A motor mount at the tip of a drone's arm needs a fairing in two halves. Yours is the right half; the left meets it on the plane y = 0.

Datum: motor axis and arm-tube axis, x outboard, y left, z up. The mount spans z 1 to 31: a 108 mm round at the motor, and a neck 72 mm wide back to x -153. M3 threads for the fairing face right at (-122, -36, 9) and (-27, -52, 9). Below hang straps to z -28.5 and a hose to z -18.

On top, the motor's fixed foot is 112 mm across, and a 128 mm ring spins above z 36. A speed controller starts at x -155, above z 1. A nozzle stem, x -28 to 8 and y ±16, passes down through the floor, and an 8 mm hose leaves downward at x 52.

The piece carries only rotor wash, mist of crop spray, hose water and sun. It comes off for service. 8,000 a year.

With no structural load and years of sun, ASA is the choice: it keeps its colour unpainted. Solvents in some crop sprays can crack ASA under stress, as below the screw heads, so screwed-down samples must be soaked in the sprays before the mould is ordered. The half shell is moulded with a 2.2 mm wall, pulled sideways away from the joint plane.

The mount already closes the top of the neck, so the shell leaves that open and wraps only sides and floor. Round the motor its opening is 115 mm, 1.5 mm clear of the foot, and its top stays at about z 34, below the spinning ring.

Half openings in the joint edge form the stem's window, up to 40 x 34 mm over both halves, and a 14 mm hole for the hose. The halves therefore close round stem and hose without unplugging either. Straight edges where the mould's halves shut on each other lean at least 4° from the pull, so the steel doesn't scrape. The round openings start parallel to the pull at the joint; they still need that lean there, over the first 4 mm at the motor and 0.5 mm at the hose.

Two deep wells bring the M3 heads down to 2 mm floors that sit on the mount. Most inside corners have radii of 1.2 mm or more, but the wells' floors only 0.3 mm, so that the screw heads lie flat. The stem window's two corners away from the joint are still sharp, and cracks could start there; they must be rounded to 1.2 mm too, which still clears the stem. A scoop shapes the flank.

CAD program (FreeCAD, mm):

```python
"""Pod right."""

import math
import FreeCAD as App
import Part
from FreeCAD import Vector

INSIDE_R, SHUT_LEAN = 1.2, 4  # inside corners are rounded with half a wall; where the halves of a mould shut on each other they lean from the pull
MOUNT_FROM = -153
MOUNT_HALF = 36
POD_WALL, POD_SCREW_Z, POD_SCREWS = 2.2, 9, [(-122, 36), (-27, 52)]
BASE_R = 56
NOZZLE_X = -10
STEM_HALF = 16
STEM_DEPTH = 18
POD_HEAD = [((0, 70, 20), 90, 0), ((0, 70, 17), 90, -17), ((90, 0, 20), 2, -19), ((90, 32, 20), 42, -19), ((90, 0, 20), 3, 55), ((90, 32, 20), 42, 55), ((0, 70, 23), 90, 50),
            ((-38, 70, 20), 135, -10), ((0, 0, 34), 90, 88.8), ((0, 0, -49), 90, -88), ((0, 52, -38), 90, -58), ((-84, 0, 0), 178, 0)]
POD_NECK = [((-100, 42, 20), 90, 0), ((-100, 0, 30), 90, 88.8), ((-153, 0, -37), 160, -84), ((-100, 42, -20), 90, -45), ((-30, 0, 0), 2, 0), ((-175, 0, 0), 178, 0)]
POD_SCOOP = [((0, 60.5, -3), -90, 11), ((0, 60.5, -3), -90, 55), ((0, 60.5, -3), -46, 48), ((0, 100, 0), 90, 0), ((0, 0, -60), 0, -90), ((-90, 0, 0), 180, 0)]  # in the left flank
Y = Vector(0, 1, 0)
Z = Vector(0, 0, 1)


def sin(angle):
    return math.sin(math.radians(angle))


def cos(angle):
    return math.cos(math.radians(angle))


def tan(angle):
    return math.tan(math.radians(angle))


def box(x0, x1, y0, y1, z0, z1):
    return Part.makeBox(x1 - x0, y1 - y0, z1 - z0, Vector(x0, y0, z0))


def well(at, way, d, length, draft, r=INSIDE_R):
    """A round pocket from its floor, which is rounded to r; it widens on the way by the draft angle."""
    cone = Part.makeCone(d / 2, d / 2 + length * tan(draft), length, at, way)
    return cone.makeFillet(r, [e for e in cone.Edges if (e.CenterOfMass - at).Length < 1e-4])


def faceted(facets, r, inset, twin):
    """The body that the facets enclose, its edges rounded to r; inset gives the room behind a wall."""
    core, seen = box(-1500, 1500, -1500, 1500, -1500, 1500), set()
    for point, bearing, rise in facets:
        normal = (cos(bearing) * cos(rise), sin(bearing) * cos(rise), sin(rise))
        for flip in ((1, 1, 1), twin):
            p, n = [Vector(*[a * b for a, b in zip(v, flip)]) for v in (point, normal)]
            key = tuple(round(v, 4) + 0.0 for v in (n.x, n.y, n.z, p.dot(n)))
            if key not in seen:
                seen.add(key)
                core = core.cut(Part.makeCylinder(4500, 6000, p - n * r, n))
    return core.Solids[0].makeOffsetShape(r - inset, 1e-4, inter=True, join=0)


def seams(shape, *parts):
    """The edges of a shape along which the surfaces of its parts meet."""
    skins = [Part.Compound(part.Faces) for part in parts]
    found = []
    for e in shape.Edges:
        if e.Degenerated:
            continue
        middle = Part.Vertex(e.valueAt((e.FirstParameter + e.LastParameter) / 2))
        if all(skin.distToShape(middle)[0] < 1e-3 for skin in skins):
            found.append(e)
    return found


def pod_body(wall=0):
    head = faceted(POD_HEAD, 7, wall, (1, -1, 1))
    neck = faceted(POD_NECK, 6, wall, (1, -1, 1))
    body = head.fuse(neck).removeSplitter()
    if not wall:
        body = body.makeFillet(INSIDE_R, seams(body, head, neck))
    scoop = faceted(POD_SCOOP, 3, -wall, (1, 1, 1))
    scooped = body.cut(scoop)
    if wall == POD_WALL:
        scooped = scooped.makeFillet(INSIDE_R, seams(scooped, body, scoop))
    return scooped


def stem_outline(y, inset):
    x0, x1 = NOZZLE_X - STEM_DEPTH - 2 + inset, NOZZLE_X + STEM_DEPTH + 2 - inset
    z0, z1 = -90 + inset, -35 - inset
    return Part.makePolygon([Vector(x0, y, z0), Vector(x1, y, z0), Vector(x1, y, z1), Vector(x0, y, z1), Vector(x0, y, z0)])


def pod_windows():
    """Round the motor, round its mount, round the nozzle stem, and the hose's outlet."""
    return [Part.makeCylinder(BASE_R + 1.5, 50, Vector(0, 0, 24), Z),
            box(-160, 0, -1, MOUNT_HALF + 1.2, 22, 74),
            Part.makeLoft([stem_outline(-1, 0), stem_outline(STEM_HALF + 1, (STEM_HALF + 2) * tan(SHUT_LEAN))], True, True),
            Part.makeCylinder(7, 55, Vector(52, 0, -35), -Z)]


def pod_end():
    """What lies beyond the neck's open end."""
    points = [(MOUNT_FROM + (y - 46) * tan(SHUT_LEAN), y) for y in (-1, 60)] + [(-200, 60), (-200, -1)]
    wire = Part.makePolygon([Vector(x, y, -90) for x, y in points + points[:1]])
    return Part.Face(wire).extrude(Vector(0, 0, 180))


def make_pod_left():
    pod = pod_body().cut([pod_body(POD_WALL), box(-200, 120, -90, 0, -60, 50)])
    boss_room = pod_body(1)
    for x, y in POD_SCREWS:
        at = Vector(x, y, POD_SCREW_Z)
        boss = Part.makeCone(10.5 / 2, 10.5 / 2 + 30 * tan(1), 30, at, Y).common(boss_room)
        joined = pod.fuse(boss).removeSplitter()
        pod = joined.makeFillet(INSIDE_R, seams(joined, pod, boss))
        pod = pod.cut([well(at + Y * 2, Y, 6.4, 30, 1, 0.3), Part.makeCylinder(3.4 / 2, 2, at, Y)])
    return pod.cut([pod_end()] + pod_windows())


result = make_pod_left().mirror(Vector(0, 0, 0), Y)
Part.show(result)
```
